Please design the wheel that a worm drives at 60:1 in the focus gearbox of a microscope. It is also the slipping member of a clutch that limits the force on a finger.

The worm is stainless steel, single-start and right-handed: module 0.8, pressure angle 20°, pitch diameter 12 mm, lead angle 3.8°. It crosses the wheel's axis at 90°, 30 mm away.

The wheel turns on a steel hub. Measured from the hub's flange, 30 mm across, the journal is 15.96 mm in diameter and 7 mm long. A cross pin, 3 x 14 mm, is pressed through the hub's shaft 4 mm from the flange, level with the worm's axis; the wheel must cover its ends. A disc spring presses the wheel on the flange with 470 N. It touches the wheel between 23 and 25 mm diameter and must not rest on the journal's end.

The clutch slips at 1.3 N m. The wheel makes about 7 rpm, greased, at 15 to 35 °C. Yearly need: 200.

With a single-start worm, 60:1 takes 60 teeth. At module 0.8 their pitch diameter is 48 mm, and (48 + 12) / 2 gives the 30 mm between the axes. When the clutch slips, the teeth carry 1.3 N m / 0.024 m = 54 N.

The wheel slides on a stainless worm and on a steel flange. Brass runs on both without seizing, and it turns and hobs easily. The teeth lean by the worm's 3.8° and run straight across the width. They are not hollowed to the worm, so the wheel's exact place along its axis doesn't matter.

The wheel is 8 mm wide, 1 mm more than the journal, so the spring presses on the wheel alone. Both faces are flat. On the flange the pressure is 470 N / 506 mm² = 0.9 MPa.

The 16 mm bore has 0.04 mm of play for slipping. It is unbroken and covers both ends of the cross pin, which lie 1 mm inside it.

CAD program (CadQuery, mm):

```python
"""Worm wheel. Its axis is z; z = 0 is the middle of its width, and the hub's flange bears on it at z = -4."""

from math import acos, cos, degrees, pi, radians, sin, tan
import cadquery as cq

SIDES = (-1, 1)


def polar(radius, angle):
    return radius * cos(radians(angle)), radius * sin(radians(angle))


MODULE = 0.8
BACKLASH = 0.06
WHEEL_TEETH = 60
WORM_D = 12
LEAD_ANGLE = degrees(MODULE / WORM_D)
WHEEL_HUB_D = 16
WHEEL_HALF = 4


def gear(teeth):
    """An involute wheel of 20 degrees, with a tooth on +x."""
    pitch_r = MODULE * teeth / 2
    base, root, tip = pitch_r * cos(radians(20)), pitch_r - 1.25 * MODULE, pitch_r + MODULE

    def flank(radius, middle, side):
        pressure = acos(base / max(radius, base))
        half = (pi * MODULE / 2 - BACKLASH) / (2 * pitch_r) + tan(radians(20)) - radians(20) - tan(pressure) + pressure
        return polar(radius, middle + side * degrees(half))

    outline = cq.Workplane("XY").moveTo(*flank(root, 0, -1))
    for k in range(teeth):
        middle = k * 360 / teeth
        if k > 0:
            outline = outline.lineTo(*flank(root, middle, -1))
        outline = (
            outline.threePointArc(flank(pitch_r, middle, -1), flank(tip, middle, -1))
            .lineTo(*flank(tip, middle, 1))
            .threePointArc(flank(pitch_r, middle, 1), flank(root, middle, 1))
        )
    return outline.close().val()


twist = WHEEL_HALF * LEAD_ANGLE / (MODULE * WHEEL_TEETH / 2)  # right-handed, at the worm's lead angle
profile = gear(WHEEL_TEETH)
sections = [profile.moved(cq.Location((0, 0, WHEEL_HALF * side), (0, 0, 1), twist * side)) for side in SIDES]
bore = cq.Workplane("XY").circle(WHEEL_HUB_D / 2).extrude(WHEEL_HALF, both=True)
wheel = cq.Workplane(obj=cq.Solid.makeLoft(sections, True)).cut(bore)

result = wheel
```
